All thrust of a ball screw, up to 1,470 N either way, goes into the axis's body through this piece. It holds two angular-contact bearings, 32 mm outside and 18 mm long together, clamped from the motor side by a ring with four M4 screws on a 31 mm square. The body offers two flats 9 mm below the screw's axis, outward from 31 mm either side of it, with a channel 15 mm deep between them. Each flat has two M5 threads, 43 mm out from the axis, 4.5 and 15.5 mm behind the bearings' front face, and midway between these a 4 mm dowel, 36 mm out, that stands 6 mm proud. A cover leaves 39 mm above the flats in the middle and 32.5 mm at 50 mm out. Two buffers, 8 mm long, on M4 studs of 8 mm, sit 31 mm either side and 29.5 mm above the flats; the carriage meets their tips 30 mm behind the bearings' front face. Temperatures run from 10 to 35 °C. Yearly need: 60.

The flats lie 9 mm below the screw, so thrust alone tilts the piece with 13 N m. An overrun governs: buffers and bearings push opposite ways, 20.5 mm apart, which makes 30 N m for four M5 screws.

The block is C45. An aluminium bore would open by about 0.009 mm more than the steel bearings over 25 °C and loosen their fit.

It is 24 mm thick. The 32 mm bore goes 20 mm deep, for the 18 mm of bearings and 2 mm of the ring's spigot, and ends at a 4 mm shoulder with a 27 mm opening. A tongue with rounded roots reaches into the channel to surround the bore. The top is 31 mm above the flats, with a raised middle of 36 mm to back the buffers under the cover.

Feet and bore are milled in one clamping, so they stay parallel. Two 4 mm dowels locate the seat; blackening, sealed with oil, protects it from rust indoors.

The part in CadQuery (millimetres):

```python
"""Bearing seat.

x runs from the motor's mounting face toward the carriage, z up from the underside of the axis's body.
The flats lie at z = 20, the screw's axis at y = 0, z = 29, and the bearings' front face at x = 53.
"""

import cadquery as cq

PITCH = {3: 0.5, 4: 0.7, 5: 0.8, 6: 1, 10: 1.5, 12: 1.5}
CORE = {3: 2.5, 4: 3.3, 5: 4.2, 6: 5, 10: 8.5}
CLEARANCE = {3: 3.4, 4: 4.5, 5: 5.5, 6: 6.6, 10: 11}
COUNTERBORE = {3: 6, 4: 8, 5: 10, 6: 11}
RUN_OUT = 3  # pitches drilled beyond a blind thread
REAM_RUN_OUT = 1
REAM_STOCK = 0.1
DOWEL_SLIP = 0.03  # a block that goes onto two dowels with two round holes is reamed so much over size

AXIS = 29
LEDGE = 20
LEAD_IN = 0.5
BEARING_D, BEARING_W, BEARING_SHOULDER_D = 32, 9, 27
THRUST_X = 53
SCREW_SHOULDER = THRUST_X + 2 * BEARING_W
SEAT_FROM, SEAT_TO, SEAT_HALF, SEAT_TOP, SEAT_CORNER = 51, 75, 51, 51, 1.5
SEAT_CROWN_HALF, SEAT_CROWN_H = 30, 5  # it backs the buffers
TONGUE_HALF, TONGUE_Z, TONGUE_R = 23, 7, 6.5
SEAT_MIDDLE, SEAT_BOLT_X, SEAT_BOLT_Y, SEAT_DOWEL_Y = (SEAT_FROM + SEAT_TO) / 2, 5.5, 43, 36
SEAT_DOWEL_D, SEAT_DOWEL_DEPTH = 4 + DOWEL_SLIP, 7
RETAINER_BOLTS = 15.5
BUFFER_Y = 31
BUFFER_Z = 49.5


def symmetric(half):
    """A closed outline from its right half, given from the bottom up."""
    return half + [(-a, b) for a, b in reversed(half)]


def cut_threads(body, face, array, size, depth):
    """Blind threads in a rectangular array on a face, with their core holes."""
    return (
        body.copyWorkplane(face)
        .rarray(*array).hole(size, depth)
        .rarray(*array).hole(CORE[size], depth + RUN_OUT * PITCH[size])
    )


outline = symmetric([
    (TONGUE_HALF, TONGUE_Z),
    (TONGUE_HALF, LEDGE),
    (SEAT_HALF, LEDGE),
    (SEAT_HALF, SEAT_TOP),
    (SEAT_CROWN_HALF + SEAT_CROWN_H, SEAT_TOP),
    (SEAT_CROWN_HALF, SEAT_TOP + SEAT_CROWN_H),
])

part = cq.Workplane("YZ", origin=(SEAT_FROM, 0, 0)).polyline(outline).close().extrude(SEAT_TO - SEAT_FROM)

# the inner corners beside the tongue and the crown
part = (
    part.edges("|X")
    .filter(lambda e: LEDGE - 1 < e.Center().z < SEAT_TOP + 1 and abs(e.Center().y) < SEAT_HALF - 1)
    .fillet(TONGUE_R)
)
part = part.edges("|X").edges("<Y or >Y").edges(">Z").chamfer(SEAT_CORNER)

# H7, for two 7002, with its lead-in chamfer
front = cq.Workplane("ZY", origin=(SEAT_FROM, 0, AXIS))
part = part.copyWorkplane(front).cboreHole(BEARING_SHOULDER_D, BEARING_D, SCREW_SHOULDER - SEAT_FROM)
part = part.faces("<X").edges(cq.selectors.RadiusNthSelector(-1)).chamfer(LEAD_IN)

# threads for the retainer and the buffers
part = cut_threads(part, front, (2 * RETAINER_BOLTS, 2 * RETAINER_BOLTS, 2, 2), 4, 10)
back = cq.Workplane("YZ", origin=(SEAT_TO, 0, BUFFER_Z))
part = cut_threads(part, back, (2 * BUFFER_Y, 1, 2, 1), 4, 10)

# screws from above
part = (
    part.copyWorkplane(cq.Workplane("XY", origin=(SEAT_MIDDLE, 0, SEAT_TOP)))
    .rarray(2 * SEAT_BOLT_X, 2 * SEAT_BOLT_Y, 2, 2)
    .cboreHole(CLEARANCE[5], COUNTERBORE[5], 11, SEAT_TOP - LEDGE)
)

# dowels from below
part = (
    part.copyWorkplane(cq.Workplane("YX", origin=(SEAT_MIDDLE, 0, LEDGE)))
    .rarray(2 * SEAT_DOWEL_Y, 1, 2, 1)
    .hole(SEAT_DOWEL_D, SEAT_DOWEL_DEPTH)
    .rarray(2 * SEAT_DOWEL_Y, 1, 2, 1)
    .hole(round(SEAT_DOWEL_D - REAM_STOCK, 1), SEAT_DOWEL_DEPTH + REAM_RUN_OUT)
)

result = part
```
